Mains terminals and the supply cable sit on an earthed steel side inside a hand dryer. This part insulates them from it. Origin: midway between the terminal strip's screws; x toward the wall, y up.

- Terminal strip: three poles for 230 V mains (live at x −8, neutral at 0, earth at 8), 23 mm wide, 16.5 mm high, M2.5 screws at x ±4.
- Cable clamp: M3 screws at x 18 and 34, y −6. It presses a cable of 7 to 9.7 mm, running upward between them, against this part.
- Steel face: x −15 to 48, y −24 to 27. Keep clear of a tab at x above 33, y above 14.
- A loose strand from a terminal must not reach the steel beside the strip.
- Must not spread flame.
- Thickness: 1 mm at most, or the screws come out short.
- 10,000 a year.

A flat insulator under two screwed-down parts needs no shape of its own. I cut it from 0.5 mm flame-retardant polycarbonate film on a steel-rule die, which is cheap for 10,000 flat pieces a year.

One piece serves both places. Behind the strip it measures 32 × 46 mm: 6.5 mm wider than the poles on the live side, 2.5 mm on the earth side, and almost 15 mm longer above and below, where the wires enter and a strand could bend back. A second field of 32 × 26 mm joins it and lines the steel under the cable, so the clamp presses the sheath on plastic and not on bare metal. That field stops at y 7, below the tab.

The live side needs the extra width. A wire stripped by 8 mm can leave a strand of that length loose at the pole's mouth. If the film ended 2.5 mm from the poles here too, at x −14, its edge would be 6 mm to the side and the steel 3.9 mm down. Bare steel would then be √(6² + 3.9²) = 7.2 mm away, and the strand would reach it with 0.8 mm to spare. So the field behind the strip runs to x −18, past the steel's edge. The film's edge is then 10 mm to the side, 2 mm beyond the strand's reach.

Four holes, 3 mm for the strip and 3.4 mm for the clamp, let the screws hold and locate the film, so it needs no glue. Every hole keeps at least 3 mm of film round it, enough for the die's bent blades.

CAD program (CadQuery, mm):

```python
"""Shield."""

import cadquery as cq

STRIP_Y = -54
STRIP_Z = 80
POLE_PITCH = 8
SHIELD_T = 0.5
CLAMP_Y = -28
CLAMP_Z = 74
CLAMP_PITCH = 16

clamp_x = CLAMP_Y - STRIP_Y
clamp_y = CLAMP_Z - STRIP_Z

clamp_tab = (
    cq.Workplane("XY", origin=(clamp_x - 3, clamp_y, 0))
    .rect(CLAMP_PITCH + 16, 26)
    .extrude(SHIELD_T)
    .edges("|Z")
    .fillet(2)
)

shield = (
    cq.Workplane("XY", origin=(-2, 0, 0))  # runs to x -18, past the steel's edge beside the live pole
    .rect(32, 46)
    .extrude(SHIELD_T)
    .edges("|Z")
    .fillet(2)
    .union(clamp_tab)
    .faces(">Z")
    .workplane(origin=(0, 0, 0))
    .rarray(POLE_PITCH, 1, 2, 1)
    .hole(3)
    .faces(">Z")
    .workplane(origin=(clamp_x, clamp_y, 0))
    .rarray(CLAMP_PITCH, 1, 2, 1)
    .hole(3.4)
)

result = shield
```
